Hold a 150 g battery pack down in a pool cleaner's sealed box, even when the cleaner is knocked or turned over. Measured from the box's floor and the pack's middle, the pack is 70 mm long and 19 mm high, a 3 mm foam pad on top is to be pressed to 2.1 mm, and two bosses for 2.9 mm screws stand 9.5 mm high at 41 mm to either side. A motor's end hangs 25 mm above the floor, the box's walls are 90 mm apart there, and the place is dry; 40,000 a year.

The load is small, but the height is tight: pack and pressed foam already take 21.1 of the 25 mm. A bridge 2 mm thick brings that to 23.1 mm and leaves about 2 mm under the motor.

I mould it in ABS, which insulates if a lead or a motor tab touches it. It is 12 mm wide and spans the pack lengthways, with 0.4 mm at each end of the pack. Its legs lean outward by 0.65 mm, so the arch draws off the core.

Two flat feet rest on the bosses, each with a 3.3 mm hole. Since the feet bottom on the bosses, the foam's squeeze is set by the strap's shape and not by how hard the screws are driven. The feet end 88.8 mm apart, inside the walls.

The model, in CadQuery:

```python
"""Battery strap, drawn about its own middle. z is the height over the ground that the cleaner stands on; the box's floor is at 16.5."""

import cadquery as cq

DRAFT = 1.0
CLEAR_D = 3.3
SIDES = (1, -1)
BOX_BOTTOM_Z = 13.5
BOX_WALL = 3
BATTERY_SIZE = (56, 70, 19)
STRAP_X, STRAP_W, STRAP_T, STRAP_SCREW_Y, STRAP_FOOT_Z = -25, 12, 2, 41, 26
PAD_FITTED = 2.1
BOX_FLOOR_Z = BOX_BOTTOM_Z + BOX_WALL
STRAP_SCREWS = [(STRAP_X, s * STRAP_SCREW_Y) for s in SIDES]


def strap_section(out, x):
    """The strap's outline (y, z), drawn out along x to both sides, with its top corners rounded."""
    inner, top = BATTERY_SIZE[1] / 2 + 0.4 + out, BOX_FLOOR_Z + BATTERY_SIZE[2] + PAD_FITTED + out
    end, foot = STRAP_SCREW_Y + 3.4, STRAP_FOOT_Z + out
    half = [(end, STRAP_FOOT_Z - 1), (end, foot), (inner + 0.65, foot), (inner, top)]
    return (
        cq.Workplane("YZ")
        .polyline(half + [(-y, z) for y, z in half[::-1]])
        .close()
        .extrude(x, both=True)
        .edges("|X")
        .edges(">Z")
        .fillet(0.6 + out)
    )


# narrows upward by the draft
envelope = (
    cq.Workplane("XY", origin=(0, 0, STRAP_FOOT_Z))
    .rect(STRAP_W, 2 * STRAP_SCREW_Y + 10)
    .extrude(20, taper=DRAFT)
)

strap = (
    strap_section(STRAP_T, STRAP_W / 2)
    .cut(strap_section(0, STRAP_W))
    .intersect(envelope)
    .copyWorkplane(cq.Workplane("XY", origin=(0, 0, STRAP_FOOT_Z + STRAP_T)))
    .pushPoints([(0, y) for _, y in STRAP_SCREWS])
    .hole(CLEAR_D)
)

result = strap
```
